We need 72,000 a year of a small separator for a crossed roller bearing.

The bearing has 48 steel rollers, 3.5 mm in diameter and 3.4 mm long, on a 70 mm circle. Each roller's axis is at right angles to the next. They run in a square channel, 3.5 mm across its flats, whose four corners are open. One separator stands between each pair, keeps them from rubbing and holds both in line.

With all parts in, the train should have 1.4 mm of total play. Fitters set it by mixing two thicknesses, 0.1 mm apart and nominally half of each. This one is the thinner, 0.05 mm under the mean, and must be recognisable at a glance.

The train rolls at up to 29 rpm in grease. The separator carries only the push between rollers.

The part slides on steel with little load and is needed in tens of thousands, so it is moulded in acetal. White marks the thin grade.

It is a disc 3.2 mm in diameter, which leaves 0.15 mm each side in the channel, and 1.9 mm thick. Each face has a cradle of 2 mm radius, a little wider than the roller's 1.75 mm. The two cradles cross at right angles, as the rollers do.

The web between the cradles sets the play. The crossed axes lean with the circle and pass each other at 35 × sin 7.5° = 4.568 mm, where the centres are 4.578 mm apart. It is drawn from the axes: 35 × sin 7.5° − 3.5 − 1.4 / 48 − 0.05 = 0.99 mm. Drawn from the centres, it would be 0.01 mm thicker. Over 48 gaps that takes nearly 0.5 mm, so half of each grade would leave about 0.9 mm of play and not 1.4 mm. The thick grade's web has to be drawn from the axes too, at 1.09 mm, and this is asked of its designer before the moulds are cut.

A 1 mm hole through the middle holds grease where both rollers touch. The cradles lie at 45° to the gate, so any gate vestige points into an open corner of the channel and not at a running flank.

The model, in CadQuery:

```python
"""Roller spacer."""

from math import pi, sin
import cadquery as cq

RACE_PCD = 70
ROLLERS = 48
ROLLER_D = 3.5
SPACER_D, SPACER_T, SPACER_HOLE_D = 3.2, 1.9, 1
CRADLE_R = 2
CRADLE_ANGLE = 45  # from the gate, whose vestige so points into a relief or the gap between the rings, never at a flank
TRAIN_PLAY, SPACER_GRADE = 1.4, 0.1
over = -SPACER_GRADE / 2

# Half the web. The rollers' crossed axes lean with the circle, and pass each other closer than the centres stand
floor = RACE_PCD / 4 * sin(2 * pi / ROLLERS) - ROLLER_D / 2 - TRAIN_PLAY / ROLLERS / 2 + over / 2
spacer = (
    cq.Workplane("XY")
    .circle(SPACER_D / 2)
    .circle(SPACER_HOLE_D / 2)
    .extrude(SPACER_T / 2, both=True)
)
for side, plane in ((1, "YZ"), (-1, "XZ")):
    cradle = (
        cq.Workplane(plane, origin=(0, 0, side * (floor + CRADLE_R)))
        .circle(CRADLE_R)
        .extrude(SPACER_D, both=True)
        .rotate((0, 0, 0), (0, 0, 1), CRADLE_ANGLE)
    )
    spacer = spacer.cut(cradle)

result = spacer
```
